A quadcopter's body is covered by two shells of different colours, so that the pilot can tell nose from tail. This is the bright front one. Datum: craft centre, ground at z = 0, nose toward -y, millimetres. The outer surface shared by both shells comes as section tables.

What it has to meet:
- Frame: upper edge at z = 28.4. A nose tab, 1.1 thick with its top at z = 25.8, takes a 1.6 × 5 self-tapping screw from below at (0, -32).
- Between the front arms the shell reaches down to z = 18.1; over them it clears z = 28.4.
- Rear shell: seam in plan through (±3.7, -4.8), (±8.8, 9.3), (±12, 12.2), (±15.9, 13.2), (±22.2, -3.2), (±28, -9). It runs on forward, 1.1 below the shared surface. A 3.9 hole in it at (0, -32) leaves the way free for a screw boss down to the nose tab.
- The two shells are joined for good at 1.8 holes in the rear one, at (±6.8, -9.5), underside z = 38.2.
- Dark side windows and roof scoop, without paint.
- 60,000 sets yearly.

The colour has to come straight from the mould, which suits ABS in a 1.0 mm shell. The windows and the scoop are plain openings: the dark rear shell lies 0.1 mm behind this one's inner face and shows through, so no paint or separate panes are needed.

The rim runs at z = 28.5, 0.1 mm above the frame, and drops in an arch ahead of the front arms to close the nose. A solid lip at the nose would be up to 3.7 mm thick at its foot, which would leave sink marks and slow the cooling of a 1.0 mm shell. The lip's inner face therefore follows its outer face 1.0 mm behind; it opens downward and leaves the mould freely. A boss 3.4 mm across at its foot stands on the nose tab. Its pilot is 4.5 mm deep for the 3.9 mm of screw that comes through the tab.

Two 1.6 mm studs pass through the rear shell. They are moulded straight and 1.8 mm too long, then melted into heads 2.8 mm across and 0.6 mm high, which hold about the same volume. That makes the permanent joint without screws. Shallow 0.2 mm lines cross the fenders and frame a roof panel.

The model, in CadQuery:

```python
"""Front canopy."""

import math
import cadquery as cq

WALL = 1.1
PLAY = 0.1
SCREW_L = 5
PILOT_D = 1.3
BOSS_D = 3.4
LEAD_IN = 0.3
TUB_PARTING = 24.7
TUB_TOP = 28.4
NOSE_SCREW = (0, -32)
TAB_TOP = TUB_PARTING + WALL
SHELL, CANOPY_BASE, CANOPY_RIM, SIDE_LEAN = 1.0, 9, TUB_TOP + PLAY, 3
HULL = [(-41.5, 15.2, 17.4, 0.4), (-38, 17.4, 23.8, 1), (-34.5, 19.3, 28.3, 1.7), (-30, 21.5, 31.8, 2.4), (-24, 23.4, 33.9, 2.8), (-15, 24.3, 34.4, 2.3),
        (-5, 24.2, 33.6, 1), (3, 24.2, 33.4, 0.3), (11, 24.3, 35.9, 0.3), (19, 23.8, 37.4, 0.8), (29, 22.1, 37.5, 1.2), (36, 18.8, 37.2, 1), (42, 14, 36.8, 0.5)]
COCKPIT = [(-45, 23.8, 6.5, 23.5, 13, 21.5), (-39, 28.4, 7.5, 28, 14, 25.5), (-33, 32.7, 9, 32.2, 16, 26.8), (-27, 36.4, 10.3, 35.7, 17.5, 28), (-21, 39.1, 11.2, 38.4, 18.6, 29),
           (-14, 40.9, 11.7, 39.9, 19, 30), (-5, 42.2, 11.9, 40.9, 19, 31), (5, 43, 12, 41.2, 18.6, 32.6), (14, 42.3, 11.8, 40.5, 17.6, 34.4), (26, 40.4, 9.5, 39.3, 14.5, 34.4), (43, 38.2, 7.5, 37.6, 11, 34)]
NOSE_CENTRE, NOSE_TIP, NOSE_HALF, NOSE_LEAN = -12, -42.2, 19.2, 9
LIP_TIP, LIP_FOOT = -46.3, 18.1
LIP_EDGE = [(8.2, -42.6), (13.5, -38.6)]
LIP = [(17.8, -0.1), (19, 0.7), (20.3, 2.1), (22, 3.3), (24, 4.3)]  # height, and how far the lip has drawn back there
ARCH = [(-35.7, LIP_FOOT), (-33, 27), (-30.3, CANOPY_RIM)]  # the rim's rise over the front arms: y, z
SEAM = [(3.7, -4.8), (8.8, 9.3), (12, 12.2), (15.9, 13.2), (22.2, -3.2), (28, -9)]  # between the two shells, from the roof outward
PANE_OUT = [(3.5, -38.9), (8.7, -35.8), (12.6, -28.8), (14.6, -17), (14.6, -3.5), (13.6, 8.4)]
PANE_IN = [(11.3, 9.4), (11.2, -7.8), (10.5, -17.5), (7.8, -24.2), (2.5, -27)]
SCOOP = (-18, 5.9, 7.6)  # y, width, length
GROOVE_W = 0.5
GROOVE_DEPTH = 0.2
FENDER_LINE, ROOF_PANEL = [(18.2, -22.4), (24, -23.4)], (2.9, -12.8, -5.8)
STAKES, STAKE_D, STAKE_SEAT, STAKE_HEAD = [(-6.8, -9.5), (6.8, -9.5)], 1.6, 38.2, (2.8, 0.6)


def slope(degrees):
    return math.tan(math.radians(degrees))


def along(rows, at):
    """The row at a place between the given rows, on smooth curves that never overshoot them."""
    k = max([0] + [i for i in range(len(rows) - 1) if rows[i][0] <= at])
    step = rows[k + 1][0] - rows[k][0]
    t, row = (at - rows[k][0]) / step, [at]
    for c in range(1, len(rows[0])):
        rates = [(b[c] - a[c]) / (b[0] - a[0]) for a, b in zip(rows, rows[1:])]
        p, q = ([rates[0]] + [2 * a * b / (a + b) if a * b > 0 else 0 for a, b in zip(rates, rates[1:])] + [rates[-1]])[k:k + 2]
        row.append((1 + 2 * t) * (1 - t) ** 2 * rows[k][c] + t * (1 - t) ** 2 * step * p + t * t * (3 - 2 * t) * rows[k + 1][c] + t * t * (t - 1) * step * q)
    return row


def stations(start, end, count):
    return [start + (end - start) * k / (count - 1) for k in range(count)]


def mirrored(half):
    """The corners of a whole outline from those of its +x half."""
    return [*half, *((-x, y) for x, y in reversed(half) if x)]


def rounded_block(width, length, y, foot, radius):
    """A block with rounded upright edges, from its foot to above the roof."""
    return cq.Workplane(origin=(0, y, foot)).rect(width, length).extrude(50 - foot).edges("|Z").fillet(radius)


def hull_corners(y, half, top, valley):
    side = lambda z: half - (z - CANOPY_RIM) * slope(SIDE_LEAN)
    return [(side(CANOPY_BASE), CANOPY_BASE), (side(top - 4.4), top - 4.4), (side(top) - 0.3, top + 0.1), (side(top) - 4.6, top + 0.2), (half * 0.52, top - 1.5 * valley), (half * 0.2, top - 1.5 * valley)]


def cockpit_corners(y, ridge, roof_x, roof_z, sill_x, sill_z):
    return [(sill_x + 0.4 * (sill_z - CANOPY_BASE), CANOPY_BASE - 0.5), (sill_x, sill_z), ((sill_x + roof_x) / 2 - 0.2, (sill_z + roof_z) / 2 + 0.2), (roof_x - 0.4, roof_z - 0.2), (roof_x * 0.45, ridge)]


def flowing(rows, corners, count, wall):
    """A body lofted along Y through sections whose corners are rounded into each other; with a wall, the room inside it."""
    sections = []
    for y in stations(rows[0][0] + wall, rows[-1][0], count):
        here, ahead = ([cq.Vector(*p) for p in mirrored(corners(*along(rows, at)))] for at in (y, y + 0.1))
        normals = [cq.Vector(0, 0, 1).cross((b - a).normalized()) for a, b in zip(here, here[1:])]
        points = []
        for p, q, before, after in zip(here, ahead, normals[:1] + normals, normals + normals[-1:]):
            inward = (before + after).normalized()
            points.append(p + inward * (wall * math.hypot(1, inward.dot(q - p) / 0.1) / inward.dot(after)))
        for k in (0, -1):
            points[k] = cq.Vector(points[k].x, here[k].y - wall)
        ends = [points[0], *((a + b) * 0.5 for a, b in zip(points[1:-2], points[2:-1])), points[-1]]
        section = cq.Workplane("XZ", origin=(0, y, 0))
        for a, corner, b in zip(ends, points[1:-1], ends[1:]):
            section = section.bezier([a, corner, b])
        sections.append(section.close().val())
    return cq.Workplane(obj=cq.Solid.makeLoft(sections))


def cockpit_body(wall=0):
    sections = []
    for z in (CANOPY_BASE - 4, 46):
        half, long = NOSE_HALF - wall - (z - 26.5) * slope(SIDE_LEAN), NOSE_CENTRE - NOSE_TIP - wall - (z - 26.5) * slope(NOSE_LEAN)
        section = (
            cq.Workplane(origin=(0, 0, z))
            .moveTo(-half, NOSE_CENTRE)
            .ellipseArc(half, long, 180, 360)
            .lineTo(half, 50)
            .lineTo(-half, 50)
            .close()
        )
        sections.append(section.val())
    nose = cq.Workplane(obj=cq.Solid.makeLoft(sections, True))
    return flowing(COCKPIT, cockpit_corners, 14, wall).intersect(nose)


def canopy_body(wall=0):
    # ends just behind the rearmost point of the seam
    front = cq.Workplane(origin=(0, -60, 2)).box(100, 75 - wall, 48, centered=(True, False, False))
    return flowing(HULL, hull_corners, 24, wall).union(cockpit_body(wall)).intersect(front)


def under_rim():
    """All that lies below the canopy's rim."""
    return (
        cq.Workplane("YZ", origin=(-45, 0, 0))
        .polyline([(-70, 0), (70, 0), (70, CANOPY_RIM), *reversed(ARCH), (-70, LIP_FOOT)])
        .close()
        .extrude(90)
    )


def screw_boss(x, y, foot, top):
    """A drafted boss with the hole for a self-tapping screw and its lead-in."""
    radius, floor = BOSS_D / 2 + 0.1, foot + SCREW_L - WALL + 0.6
    return (
        cq.Workplane("XZ", origin=(x, y, 0))
        .polyline([
            (PILOT_D / 2 + 0.2, foot),
            (radius - (top - foot) * slope(0.6), foot),
            (radius, top),
            (0, top),
            (0, floor),
            (PILOT_D / 2, floor),
            (PILOT_D / 2, foot + LEAD_IN),
        ])
        .close()
        .revolve(360, (0, 0, 0), (0, 1, 0))
    )


def front_lines():
    """The lines across the fenders, and round the panel behind the roof scoop."""
    (x0, y0), (x1, y1) = FENDER_LINE
    fenders = (
        cq.Workplane()
        .box(math.hypot(x1 - x0, y1 - y0), GROOVE_W, 19, centered=(False, True, False))
        .rotate((0, 0, 0), (0, 0, 1), math.degrees(math.atan2(y1 - y0, x1 - x0)))
        .translate((x0, y0, 31))
        .mirror("YZ", union=True)
    )
    half, front, back = ROOF_PANEL
    width, length, middle = 2 * half, back - front, (front + back) / 2
    panel = rounded_block(width, length, middle, 31, 0.7).cut(
        rounded_block(width - 2 * GROOVE_W, length - 2 * GROOVE_W, middle, 31, 0.7 - GROOVE_W)
    )
    return fenders.union(panel).cut(canopy_body(GROOVE_DEPTH))


def lip_body(wall=0):
    """The lip at the nose; with a wall, the room inside it, open at the foot."""
    half = [(x - 0.3 * wall, y) for x, y in LIP_EDGE]
    edge = [*((-x, y) for x, y in reversed(half)), (0, LIP_TIP), *half]
    # the room lies back and down, so that the wall is measured square to the sloping face
    sections = [
        cq.Workplane(origin=(0, 0, z - 0.6 * wall))
        .spline([(x, y + back + 0.8 * wall) for x, y in edge])
        .lineTo(12, -32)
        .lineTo(-12, -32)
        .close()
        .val()
        for z, back in LIP
    ]
    return cq.Workplane(obj=cq.Solid.makeLoft(sections))


canopy = (
    canopy_body()
    .cut(front_lines())
    .union(lip_body())
    .cut(canopy_body(SHELL))
    .cut(lip_body(SHELL))
    .cut(under_rim())
)
behind_seam = cq.Workplane(origin=(0, 0, 10)).polyline(mirrored([*SEAM, (SEAM[-1][0], 50)])).close().extrude(40)
canopy = canopy.cut(behind_seam)

# the panes and the roof scoop are openings, behind which the black shell lies
pane = cq.Workplane(origin=(0, 0, 20)).spline(PANE_OUT).lineTo(*PANE_IN[0]).spline(PANE_IN).close().extrude(30)
canopy = canopy.cut(pane).cut(pane.mirror("YZ"))
y, width, length = SCOOP
canopy = canopy.cut(rounded_block(width, length, y, 30, 0.7))

# screw boss and the two heat stakes that hold the black shell
within_shell = cockpit_body(SHELL / 2)
canopy = canopy.union(screw_boss(*NOSE_SCREW, TAB_TOP, 37).intersect(within_shell))
head_d, head_h = STAKE_HEAD
stakes = cq.Workplane(origin=(0, 0, STAKE_SEAT)).pushPoints(STAKES).circle(STAKE_D / 2).extrude(44 - STAKE_SEAT)
heads = cq.Workplane(origin=(0, 0, STAKE_SEAT - head_h)).pushPoints(STAKES).circle(head_d / 2).extrude(head_h)
canopy = canopy.union(stakes.intersect(within_shell)).union(heads)

result = canopy
```
